A depth camera rides beside a robot's gripper and looks along the gripper's axis, and this part carries it. It is clamped between a force sensor, 76 mm across, and the gripper's 75 mm flange, so both its faces must be flat and parallel there. The gripper's 31.5 mm pilot passes through the middle, and two M6 bolts pass 31.5 mm either side of the axis, one of them toward the camera. The camera is 90 x 25 x 25 mm, weighs 75 g and is centred 71 mm from the axis. Its back has two M3 threads 45 mm apart and 3.5 mm deep, for M3 x 5 screws. Allow for jolts of 5 g. One per robot makes 1,000 a year.

A flat sheet does the whole job. I laser-cut it from 2 mm 5052-H32, which stays flat between the clamped faces. Tumbling takes off the burrs and anodising covers it all.

With 2 mm of plate, an M3 x 5 screw enters the camera by 3 mm and doesn't bottom. In a 5 g jolt the camera pulls with 0.075 x 50 = 3.8 N, 33 mm beyond the clamped disc. Over the 58 mm width that bends the plate with about 3 MPa, so thicker sheet would only add mass.

The outline is a 76 mm disc, the same as the sensor, with a 58 mm wide tongue to 80 mm from the axis. The middle hole is 32 mm and clears the pilot, which centres the gripper in the sensor and not in this plate. The bolts have 6.6 mm holes and the camera screws 3.4 mm. Three slots of 24 x 4 mm lie in the tongue.

CAD program (CadQuery, mm):

```python
"""Camera plate."""

import cadquery as cq

CLEAR = {2: 2.4, 2.5: 2.9, 3: 3.4, 4: 4.5, 5: 5.5, 6: 6.6}
FLANGE_RECESS_D = 31.5
FLANGE_PAIR = 63
SENSOR_D = 76
CAMERA_AT = 71
CAMERA_SCREWS = 45
CAMERA_PLATE_T = 2
CAMERA_PLATE_W = 58

tongue = (
    cq.Workplane("XY")
    .box(CAMERA_PLATE_W, CAMERA_AT + 9, CAMERA_PLATE_T, centered=(True, False, False))
    .edges("|Z")
    .fillet(6)
)

plate = (
    cq.Workplane("XY")
    .circle(SENSOR_D / 2)
    .extrude(CAMERA_PLATE_T)
    .union(tongue)
    .pushPoints([(0, 0)])
    .circle(FLANGE_RECESS_D / 2 + 0.25)
    .cutBlind(CAMERA_PLATE_T)
    .pushPoints([(0, -FLANGE_PAIR / 2), (0, FLANGE_PAIR / 2)])
    .circle(CLEAR[6] / 2)
    .cutBlind(CAMERA_PLATE_T)
    .pushPoints([(-CAMERA_SCREWS / 2, CAMERA_AT), (CAMERA_SCREWS / 2, CAMERA_AT)])
    .circle(CLEAR[3] / 2)
    .cutBlind(CAMERA_PLATE_T)
    .pushPoints([(x, CAMERA_AT - 8) for x in (-10, 0, 10)])
    .slot2D(24, 4, 90)
    .cutBlind(CAMERA_PLATE_T)
)

result = plate
```
